- Purpose: carries a size 45 guide rail, and its screws, on the welded bed of a robot track.
- Underneath: two hollow beams side by side, walls 6 thick. Their corners are rounded by 12, which leaves a groove 24 wide along the seam. The rail's centreline lies over that seam.
- On top: a cast resin layer 4 thick, then the rail, 45 wide and 4,940 long. Along one edge of the rail the resin forms a shoulder, which needs about 12 mm of width.
- Rail screws: 47 M12, 105 apart, the middle one at half length. They reach 19 below the rail's underside.
- Load: up to 16 kN under a runner block, and pull on the screws when the arm leans the other way.
- Yearly need: 200.

A 6 mm beam wall can't hold M12 screws, and at the seam there isn't even a wall. So a solid strip bridges the groove and takes the threads. It is bright flat, 70 x 16, sawn to the rail's 4,940.

The screws reach 19 below the rail. Less 4 of resin, 15 mm of thread is left, 1.25 diameters, and a thickness of 16 just holds it. The 70 width gives 12.5 on each side of the rail, room for the resin shoulder. It also rests on 23 mm of flat top on each beam.

S235 welds to the beams without preheating. The 47 holes are tapped right through once the bed is welded, so that welding can't pull them off the rail's pitch. The top isn't milled, because the resin makes the true surface.

The model, in FreeCAD:

```python
"""Rail seat."""

import FreeCAD as App
import Part
from FreeCAD import Vector

Z = Vector(0, 0, 1)


def pitched(count, pitch, middle=0):
    return tuple(middle + pitch * (k - (count - 1) / 2) for k in range(count))


def tapped(spots, out, d, depth):
    return [Part.makeCylinder(d / 2, depth, Vector(*p), -out) for p in spots]


RAIL_LENGTH = 4940
RAIL_SEAT = (70, 16)
RAIL_X = pitched(47, 105)
RAIL_SEAT_CUTS = tapped([(x, 0, RAIL_SEAT[1]) for x in RAIL_X], Z, 12, RAIL_SEAT[1] + 4)


def flat_bar(length, width, height, cuts):
    bar = Part.makeBox(length, width, height, Vector(-length / 2, -width / 2, 0))
    return bar.cut(cuts)


result = flat_bar(RAIL_LENGTH, *RAIL_SEAT, RAIL_SEAT_CUTS)
Part.show(result)
```
